A mining loader's cable drum lies under an opening in its tail deck, and the opening needs a cover that people can stand on. The opening is symmetrical about the machine's centreline. From the steering hinge, it runs from x 4,770 to 6,790. Its edge goes out to 700 mm from the centreline at the front, slants to 1,200 mm between x 5,270 and 6,160, and slants back to 640 mm at the rear. On each side the deck has five M12 threads, at (4,735, 300), (5,000, 980), (5,715, 1,235), (6,500, 945) and (6,825, 300). The cover comes off with a workshop crane when the drum is serviced. Rock and water fall on it. Ten machines a year.

In one piece the cover would weigh about 375 kg, so I split it along the centreline. Each half weighs about 190 kg. The outline is symmetrical and the plate is flat, so the same piece turned over fits the other side, and there is only one part to cut.

It is laser-cut from 10 mm S355. The outline follows the opening and laps the deck by 70 mm at the ends and at the widest part, which takes the bolts and keeps stones out. A gap of 6 mm stays between the halves, so that they drop in without jamming.

The edge along the centreline has no support over 2,020 mm. A person of 100 kg in the middle, carried by a strip about 600 mm wide, bends it with 50 MPa. The strength is ample, but the edge can give by more than 10 mm, which I accept for a service cover. The five holes are 13.5 mm, to take up the deck's tolerances.

The five bolt holes give the crane nothing to hold: they lie on the deck, where no shackle goes through and no eye finds a thread in the cover. So each half has four M12 threads right through the plate, at x 5,360 and 6,160, each 270 and 870 mm from the centreline. They lie round its centre of gravity and over the opening, and take lifting eyes from either face, so the same piece still fits both sides. If only two eyes carry, each holds 95 kg, and an M12 eye is good for 240 kg with the sling at 45 degrees. Grub screws close the threads in service.

CAD program (build123d, mm):

```python
"""Reel cover."""

from math import asin, atan2, cos, radians, sin
from build123d import *

Z = Vector(0, 0, 1)


def tangents(circles, closed):
    """Lines from each circle to the next; one with a positive radius stays on their left."""
    lines = []
    for (a, ra), (b, rb) in zip(circles, circles[1:] + circles[:1] * closed):
        way = atan2((b - a).Y, (b - a).X) - asin((rb - ra) / (b - a).length)
        right = Vector(sin(way), -cos(way))
        lines.append((a + right * ra, b + right * rb))
    return lines


def straights(points, closed=False):
    """The straight stretches of a line through corners (x, y), rounded corners (x, y, radius) and, anticlockwise, eyes."""
    circles = [(Vector(p[0], p[1]), p[2] if len(p) == 4 else 0) for p in points]
    ways = [(b - a).normalized() for a, b in tangents(circles, closed)]
    for k, p in enumerate(points):
        if len(p) == 3:
            back, on = -ways[k - 1], ways[k]
            centre = circles[k][0] + (back + on).normalized() * (p[2] / sin(radians(back.get_angle(on)) / 2))
            circles[k] = centre, p[2] if on.cross(back).Z > 0 else -p[2]
    return tangents(circles, closed)


def joined(lines, shift=0, closed=False):
    """Edges along these stretches, shifted to their left, with tangent arcs between them."""
    lines = [(a + (left := Z.cross(b - a).normalized() * shift), b + left) for a, b in lines]
    edges = []
    for k, (a, b) in enumerate(lines):
        edges.append(Edge.make_line(a, b))
        onward = lines[(k + 1) % len(lines)][0]
        if (closed or k + 1 < len(lines)) and (onward - b).length > 1e-4:
            edges.append(Edge.make_tangent_arc(b, (b - a).normalized(), onward))
    return edges


def outline(points):
    return Face(Wire(joined(straights(points, closed=True), closed=True)))


def cut_holes(diameter, spots):
    with Locations(*spots):
        Circle(diameter / 2, mode=Mode.SUBTRACT)


CLEAR = {8: 9, 10: 11, 12: 13.5, 16: 17.5, 20: 22, 24: 25}
COVER_T = 10
REEL_COVER_BOLTS = [(4735, 300), (5000, 980), (5715, 1235), (6500, 945), (6825, 300)]
LIFTING_THREADS = [(5360, 270), (6160, 270), (5360, 870), (6160, 870)]  # M12, round the centre of gravity; drawn at full diameter

with BuildPart() as cover:
    with BuildSketch():
        add(outline([(4700, 3), (6860, 3), (6860, 670, 100), (6190, 1270, 100), (5240, 1270, 100), (4700, 730, 100)]))
        cut_holes(CLEAR[12], REEL_COVER_BOLTS)
        cut_holes(12, LIFTING_THREADS)
    extrude(amount=COVER_T / 2, both=True)

result = cover.part
```
